Accessories with a 3 mm thick flange are held down on an aluminium deck by two of these cleats, so 600 are needed a year. Each is fixed by an M3 × 8 screw with a 0.5 mm washer in a 4 mm deep thread, and the flange's straight edge passes 4 mm from the screw's axis. Users change accessories often, and want to free the flange without taking the screw out.

A turned cleat with a lip can be swung round its own screw. The body is 7 mm in diameter and the lip 10 mm, so the lip reaches 1 mm over a flange whose edge is 4 mm away.

One side of the lip is milled off flat, 3.6 mm from the axis. Loosen the screw, turn the flat to the flange, and the accessory lifts out.

The lip's underside stands 2.8 mm above the foot. On a 3 mm flange the cleat therefore tips until the far edge of its foot meets the deck, and nearly half of the screw's force goes into the flange. A flange thinner than 2.8 mm isn't gripped.

At 4.5 mm of height the screw still has nearly 3 mm of thread in the deck. Stainless 303 stands constant handling without a coating to wear off.

The part in build123d (millimetres):

```python
"""Cleat."""

from build123d import *

CLEAT_D, CLEAT_H, CLEAT_LIP_D, CLEAT_LIP_T, CLEAT_FLAT, CLEAT_BORE = 7, 4.5, 10, 1.7, 3.6, 3.4


def slab(x0, x1, y0, y1, z0, z1, r=0, mode=Mode.ADD):
    """Extrudes a rectangle, with corner radius r, from z0 to z1."""
    with BuildSketch(Plane.XY.offset(z0)) as plan:
        with Locations(((x0 + x1) / 2, (y0 + y1) / 2)):
            RectangleRounded(abs(x1 - x0), abs(y1 - y0), r) if r else Rectangle(abs(x1 - x0), abs(y1 - y0))
    extrude(plan.sketch, z1 - z0, mode=mode)


def pocket(*limits, r=0):
    slab(*limits, r=r, mode=Mode.SUBTRACT)


def half_section(*corners):
    """A sketch to revolve about Z, from corners (diameter, station) or (diameter, station, chamfer)."""
    spots = [Vector(c[0] / 2, c[1]) for c in corners]
    points = []
    for k, (corner, spot) in enumerate(zip(corners, spots)):
        neighbours = (spots[k - 1], spots[(k + 1) % len(spots)])
        points += [spot + (n - spot).normalized() * corner[2] for n in neighbours] if len(corner) > 2 else [spot]
    with BuildSketch(Plane.XZ) as section:
        Polygon(*[p for k, p in enumerate(points) if (p - points[k - 1]).length > 1e-6], align=None)
    return section.sketch


def turned(*corners, mode=Mode.ADD):
    revolve(half_section(*corners), Axis.Z, mode=mode)


lip = CLEAT_H - CLEAT_LIP_T
with BuildPart() as cleat:
    turned((CLEAT_BORE, 0), (CLEAT_D, 0, 0.2), (CLEAT_D, lip), (CLEAT_LIP_D, lip, 0.2), (CLEAT_LIP_D, CLEAT_H), (CLEAT_BORE, CLEAT_H))
    pocket(CLEAT_FLAT, CLEAT_LIP_D, -CLEAT_LIP_D, CLEAT_LIP_D, 0, CLEAT_H)

result = cleat.part
```
